A light-tight flap at the doorway of a plate reader swings on this pin, each time the drawer pushes it open. The pin passes through 3.3 mm holes in two sheet ears 2 mm thick, whose outer faces lie 94 mm either side of the middle, and through the flap's two 3.2 mm knuckles, which reach from 61 to 71 mm either side, two spacer sleeves of 3.2 mm bore and a spring coil of about 3.6 mm bore; it is slid in endways from one side after all of these are in place. If a hand holds the middle of the flap's top edge, 35 mm above the pin, the drawer pushes with 41 N at 7 mm above the pin, spills and ethanol reach it, and production takes 800 a year.

The pin must slide through ears, sleeves, knuckles and spring from one side, so it keeps one diameter, 3 mm, over its 193 mm.

With the flap held at its top edge, the pin takes 41 x 28 / 35 = 33 N, half at each knuckle. The lever from knuckle to ear is 27 mm, so the bending stress is 16.4 x 27 / 2.65 = 167 MPa. Annealed stainless 304 yields at about 205 MPa. A 2.5 mm pin would see 289 MPa and stay bent.

Stainless 304 also withstands spills and ethanol. The pin is sawn from 3 mm bar, and only two grooves are turned, 2.3 mm in diameter and 0.65 mm wide, for standard retaining clips. They begin 94.4 mm from the middle, 0.4 mm outside the ears, so the clips hold the pin endways without pinching the sheet. The grooves lie beyond the ears, where no bending reaches them.

CAD program (OpenSCAD, mm):

```openscad
// Flap pin.

$fn = 96;

PIN_D = 3;
SHEET = 2;
HALF = 92;
// DIN 6799 clips
CLIP_Y = HALF + SHEET + 0.4;
CLIP_GROOVE_D = 2.3;
CLIP_GROOVE_W = 0.65;
FLAP_PIN_L = 193;

module ring(d, hole, length, z = 0) {
    eps = 0.01;
    translate([0, 0, z])
        difference() {
            cylinder(d = d, h = length);
            translate([0, 0, -eps])
                cylinder(d = hole, h = length + 2 * eps);
        }
}

difference() {
    cylinder(d = PIN_D, h = FLAP_PIN_L, center = true);
    for (z = [CLIP_Y, -CLIP_Y - CLIP_GROOVE_W])
        ring(PIN_D + 1, CLIP_GROOVE_D, CLIP_GROOVE_W, z);
}
```
